- Joins one end of a rover leg's lift shaft to the leg beam, reaching round a gear housing. A second cheek does the same on the other side.
- Datum: lift axis; x towards the knee, y down, z outward from the leg's middle plane.
- Shaft: 25 mm, ending at z 70.5, with an M8 thread. Its 8 mm key lies on +x, z 49 to 69. A ring gives a stop at z 49; a 49 mm cap, 5 thick, clamps from outside.
- Housing: radius 66 to z 33; a 64 mm boss to z 47.
- Beam: face at z 14, from x 68, 56 high. M6 bolts at x 90, y ±19; 6 mm dowel at x 74.
- End stop: a tooth meets the upper edge, y −28, at x 68 to 74, z 19 to 33.
- Wheel clearance: beyond x 50, bevel the edge y 28, z 75 by at least 9 mm.
- Load: 90 N m, shared by both cheeks; 61 N m of leg twist.
- Four a year, outdoors.

The cheek must go round the housing, so it is a stepped piece: a 56 mm hub on the shaft, a 12 mm plate outside the housing, and a 12 mm bridge back in to the beam. The bridge starts at x 68, 2 mm clear of the housing.

Half the torque, 45 N m, is 3.6 kN at the key. On its 12 mm straight length and the 3 mm that it stands above the shaft, that is about 100 MPa, comfortable for 7075-T6. I mill it from solid from two sides and broach the keyway.

A 4 mm recess takes the cap. The bolts pass through lobes 30 mm long. The dowel sets the beam's place, but not its angle: with 6.6 mm bolt holes in both parts, the beam can turn 1.4° either way about it, so its edges are set flush with the bridge's at y ±28 before the bolts are tightened. The bridge's upper edge is left plain, since the stop tooth lands there.

The lower outer edge has a 9.8 mm bevel, for the wheel. A pocket in the plate and blind holes in hub and bridge save weight where stress is low. Two spare M3 threads stand in the plate.

CAD program (CadQuery, mm):

```python
"""Mirrored root cheek."""

import cadquery as cq

LEAD_IN = 0.5  # chamfers on milled seats
CLEAR = {3: 3.4, 4: 4.5, 5: 5.5, 6: 6.6, 8: 9, 10: 10.1}
KEY_W = 8
KEY_RISE = 3.3
LIFT_SHAFT_R = 12.5
LEG_H = 28
LEG_T = 14
LEG_FROM = 68
CHEEK_HUB, CHEEK_ARM, CHEEK_OUT, BRIDGE_X, CAP_T, CHEEK_ROUND = 49, 63, 75, 80, 4, 5
ROOT_BOLT_X = 90
BOLT_Y = 19
ROOT_BOSS = 44
ROOT_DOWEL_X = 74
DOWEL_D = 6
CHEEK_SCREWS = [(41, -17), (41, 17)]  # they only close two spare threads
CHEEK_BEVEL, CHEEK_BEVEL_X = 9.8, 50  # the lower edge clears the steered wheel of a raised leg
CHEEK_HOLES, BRIDGE_HOLES = (41, 9.5, 19), (-20, -10.5, 10.5, 20)  # lightening: circle, diameter, depth


def level(z):
    return cq.Workplane("XY", origin=(0, 0, z))


def block(x, y, z):
    return level(z[0]).center(sum(x) / 2, sum(y) / 2).rect(x[1] - x[0], y[1] - y[0]).extrude(z[1] - z[0])


def make_root_cheek():
    lobe = LEG_H - BOLT_Y
    inner = BOLT_Y - lobe

    arm = block((0, BRIDGE_X), (-LEG_H, LEG_H), (CHEEK_ARM, CHEEK_OUT)).edges(">X and >Z").fillet(CHEEK_ROUND)
    hub = level(CHEEK_HUB).circle(LEG_H).extrude(CHEEK_OUT - CHEEK_HUB)
    bridge = block((LEG_FROM, BRIDGE_X), (-LEG_H, LEG_H), (LEG_T, CHEEK_ARM))
    lobes = (
        level(LEG_T)
        .moveTo(LEG_FROM, -LEG_H)
        .lineTo(ROOT_BOLT_X, -LEG_H)
        .threePointArc((ROOT_BOLT_X + lobe, -BOLT_Y), (ROOT_BOLT_X, -inner))
        .lineTo(BRIDGE_X, -inner)
        .lineTo(BRIDGE_X, inner)
        .lineTo(ROOT_BOLT_X, inner)
        .threePointArc((ROOT_BOLT_X + lobe, BOLT_Y), (ROOT_BOLT_X, LEG_H))
        .lineTo(LEG_FROM, LEG_H)
        .close()
        .extrude(ROOT_BOSS - LEG_T)
        .edges("|Z")
        .filter(lambda e: abs(e.Center().x - BRIDGE_X) < 0.1)
        .fillet(5.5)
    )
    cheek = arm.union(hub).union(bridge).union(lobes)

    # shaft seat, cap recess and keyway
    cheek = cheek.cut(level(CHEEK_HUB).circle(LIFT_SHAFT_R).extrude(CHEEK_OUT))
    cheek = cheek.cut(
        cq.Workplane(
            obj=cq.Solid.makeCone(
                LIFT_SHAFT_R + LEAD_IN, LIFT_SHAFT_R - LEAD_IN, 2 * LEAD_IN, pnt=cq.Vector(0, 0, CHEEK_HUB)
            )
        )
    )
    cheek = cheek.cut(level(CHEEK_OUT - CAP_T).circle(25).extrude(CAP_T))
    cheek = cheek.cut(block((0, LIFT_SHAFT_R + KEY_RISE), (-KEY_W / 2, KEY_W / 2), (0, CHEEK_OUT)))

    # bolts, dowel and screws
    bolts = [(ROOT_BOLT_X, -BOLT_Y), (ROOT_BOLT_X, BOLT_Y)]
    cheek = cheek.cut(level(0).pushPoints(bolts).circle(CLEAR[6] / 2).extrude(ROOT_BOSS))
    cheek = cheek.cut(level(LEG_T).center(ROOT_DOWEL_X, 0).circle(DOWEL_D / 2).extrude(9))
    cheek = cheek.cut(level(CHEEK_ARM).pushPoints(CHEEK_SCREWS).circle(1.5).extrude(CHEEK_OUT - CHEEK_ARM))

    # lightening
    pocket = block((LEG_H + 2, LEG_FROM - 4), (-12, 12), (CHEEK_ARM, CHEEK_OUT - 3)).edges("|Z").fillet(8.5)
    cheek = cheek.cut(pocket)
    pcd, hole_d, depth = CHEEK_HOLES
    cheek = cheek.cut(level(CHEEK_HUB).polarArray(pcd / 2, 40, 280, 8).circle(hole_d / 2).extrude(depth))
    cheek = cheek.cut(
        level(LEG_T)
        .pushPoints([(ROOT_DOWEL_X, y) for y in BRIDGE_HOLES])
        .circle(3.5)
        .extrude(CHEEK_ARM - LEG_T - 4)
    )

    # bevel with a conical run-out
    cheek = cheek.cut(
        cq.Workplane(
            obj=cq.Solid.makeCone(
                CHEEK_BEVEL, 0, CHEEK_BEVEL,
                pnt=cq.Vector(CHEEK_BEVEL_X, LEG_H, CHEEK_OUT), dir=cq.Vector(0, 0, -1),
            )
        )
    )
    bevel = (
        cq.Workplane("YZ", origin=(CHEEK_BEVEL_X, 0, 0))
        .polyline([
            (LEG_H - CHEEK_BEVEL, CHEEK_OUT),
            (LEG_H, CHEEK_OUT - CHEEK_BEVEL),
            (LEG_H + CHEEK_BEVEL, CHEEK_OUT),
        ])
        .close()
        .extrude(BRIDGE_X)
    )
    return cheek.cut(bevel)


result = make_root_cheek()
```
